Dealers need somewhere on the base of a painting robot to put its rating and serial marks, on a piece that can be replaced when it is scratched or painted over.

Requirements:
- It lies on a flat cast face. Take the point midway between two M4 threads as datum; the threads are 60 mm above and 60 mm below it, each 9 mm deep.
- The free face reaches 36 mm to one side of the datum, 30 mm to the other, 80 mm up and 100 mm down.
- The booth is wiped with solvent thinner, and paint mist settles on everything.
- It carries no load.
- Yearly need: 200.

A marking plate needs area and a flat surface, not strength. I take 1.52 mm sheet in 5052 aluminium, which doesn't rust where a scratch or an engraved mark goes through the paint. It is laser-cut, tumbled and painted; a stamping tool would not pay at 200 a year.

The plate is 44 × 140 mm. That leaves 8 mm to the nearer side of the face and 10 mm at the top, so it doesn't ride up on the casting's rounded edges. Two 4.5 mm holes on the centre line, 120 mm apart, suit the threads and leave the whole middle free for text. Each hole centre is 10 mm from the end. The corners are rounded to 4 mm.

CAD program (CadQuery, mm):

```python
"""Side plate."""

import cadquery as cq

CLEAR = {3: 3.4, 4: 4.5, 5: 5.5, 6: 6.6, 8: 9, 10: 11, 12: 13.5, 16: 17.5, 20: 22}

SIDE_PLATE, SIDE_PLATE_R, SIDE_PLATE_T = (44, 140), 4, 1.52
SIDE_PLATE_SPOTS = [(0, 60), (0, -60)]

result = (
    cq.Workplane("XY")
    .box(*SIDE_PLATE, SIDE_PLATE_T, centered=(True, True, False))
    .edges("|Z")
    .fillet(SIDE_PLATE_R)
    .faces(">Z")
    .workplane(origin=(0, 0, SIDE_PLATE_T))
    .pushPoints(SIDE_PLATE_SPOTS)
    .hole(CLEAR[4])
)
```
